Design the plate that holds the driven end of a horizontal ball screw in a robot's frame, together with its motor. Datum: the screw's axis and the face toward the nut.

- Thrust up to 12 kN either way.
- Screw bearing: 75 mm outside, four M6 on a 58 mm circle. Its 38 mm locknut lies behind it.
- Motor: 130 mm flange, 110 mm pilot, four M8 on a 145 mm circle at 45°. Its axis is 125 mm to the side and 109 mm below. The belt between them must be tensioned.
- An M10 buffer stud sits 88 mm to the motor's side, and an M18 x 1 switch 88 mm to the other.
- Frame: two rail bars with inner faces at ±175 mm, from 22 mm below to 3 mm above the axis. Below them are side walls with inner faces at ±208 mm.
- A carriage passes over at 58 mm, and its blocks run outside ±165 mm.
- 60 a year.

The thrust should go straight into the rail bars, so I give the plate shoulders that fit between them and let the lower part spread to the walls. Taken as a beam over the 350 mm between the bars, 12 kN in the middle bends it with 1.05 kN m. The section there is 256 mm high less the screw's hole, and at 20 mm thick it sees about 80 MPa. That is comfortable for S235, which also welds well to the frame.

The outline is laser-cut. The top narrows to 224 mm to stay between the carriage's blocks, and ends at 56 mm, 2 mm under the carriage.

The bearing sits 5 mm deep in a seat that is bored and faced after welding, since welding would tilt it. A 46 mm hole behind it clears the locknut. The motor's pilot hole and its four screw holes are slots with 8 mm of travel, pointing along the line between the shafts, so the whole travel goes into the belt.

The part in CadQuery (millimetres):

```python
"""Bulkhead. Its shoulders lie between the rail beds, and pass the screw's thrust straight into them."""

import math
import cadquery as cq

CLEAR = {3: 3.4, 4: 4.5, 5: 5.5, 6: 6.6, 8: 9, 10: 11, 12: 13.5, 16: 17.5}
LEAD_IN = 0.5
WALL_IN = 208
BED_Z = 1278
BED_W = 50
BED_T = 25
SHOULDER_H = 3
BULKHEAD_T, BULKHEAD_Z, BULKHEAD_HALF = 20, (1100, 1356), 112
REACH_RAIL_Y = 200
REACH_SCREW_Z = 1300
BUFFER_Y = 88
SWITCH_MOUNT = 18
THRUST = {"Reach": dict(size=(25, 75, 28), sink=5, hole=46, pcd=58, screw=6, bolts=4)}  # ZKLF 2575
SMALL_FRAME = dict(pilot=110, pcd=145, screw=8)
BELT_PITCH = 8
BELT = {"Reach": dict(teeth=(22, 44), length=600, width=20)}
REACH_MOTOR_Y = 125
TENSION = 8


def pitch_d(teeth):
    return teeth * BELT_PITCH / math.pi


def belt_centres(axis):
    small, large = map(pitch_d, BELT[axis]["teeth"])
    free = BELT[axis]["length"] - math.pi * (small + large) / 2
    return (free + math.sqrt(free ** 2 - 2 * (large - small) ** 2)) / 4


REACH_MOTOR = (REACH_MOTOR_Y, -math.sqrt(belt_centres("Reach") ** 2 - REACH_MOTOR_Y ** 2))  # from the reach screw
TENSION_WAY = math.degrees(math.atan2(REACH_MOTOR[1], REACH_MOTOR[0]))

low, high, bed = (z - REACH_SCREW_Z for z in (*BULKHEAD_Z, BED_Z))
inside, shoulder = REACH_RAIL_Y - BED_W / 2, bed + BED_T - SHOULDER_H
half = [(WALL_IN, low), (WALL_IN, bed), (inside, bed), (inside, shoulder), (BULKHEAD_HALF + 25, shoulder), (BULKHEAD_HALF, high)]

part = (
    cq.Workplane("XY")
    .polyline(half + [(-x, y) for x, y in half[::-1]])
    .close()
    .extrude(-BULKHEAD_T)
)
part = part.edges("|Z").filter(lambda e: abs(abs(e.Center().x) - (BULKHEAD_HALF + 25)) < 0.1).fillet(12)
part = part.edges("|Z and >Y").fillet(15)

# The seat of a ball screw's fixed bearing, with a buffer to one side and a switch to the other; z = 0 faces the nut.
thrust = THRUST["Reach"]
part = (
    part.faces(">Z").workplane(origin=(0, 0, 0))
    .cboreHole(thrust["hole"], thrust["size"][1], thrust["sink"])
    .faces(">Z").edges("%CIRCLE").edges(cq.selectors.RadiusNthSelector(-1))
    .chamfer(LEAD_IN)
)
part = (
    part.faces(">Z").workplane(origin=(0, 0, 0))
    .polarArray(thrust["pcd"] / 2, 180 / thrust["bolts"], 360, thrust["bolts"])
    .hole(thrust["screw"])
    .pushPoints([(BUFFER_Y, 0)])
    .hole(10)
    .pushPoints([(-BUFFER_Y, 0)])
    .hole(SWITCH_MOUNT)
)

# slots for the motor's pilot and screws, along the belt's pull
pilot, screw = SMALL_FRAME["pilot"] + 1, CLEAR[SMALL_FRAME["screw"]]
part = (
    part.faces(">Z").workplane(origin=(0, 0, 0))
    .center(*REACH_MOTOR)
    .slot2D(pilot + TENSION, pilot, TENSION_WAY)
    .cutThruAll()
    .polarArray(SMALL_FRAME["pcd"] / 2, 45, 360, 4, rotate=False)
    .slot2D(screw + TENSION, screw, TENSION_WAY)
    .cutThruAll()
)

result = part
```
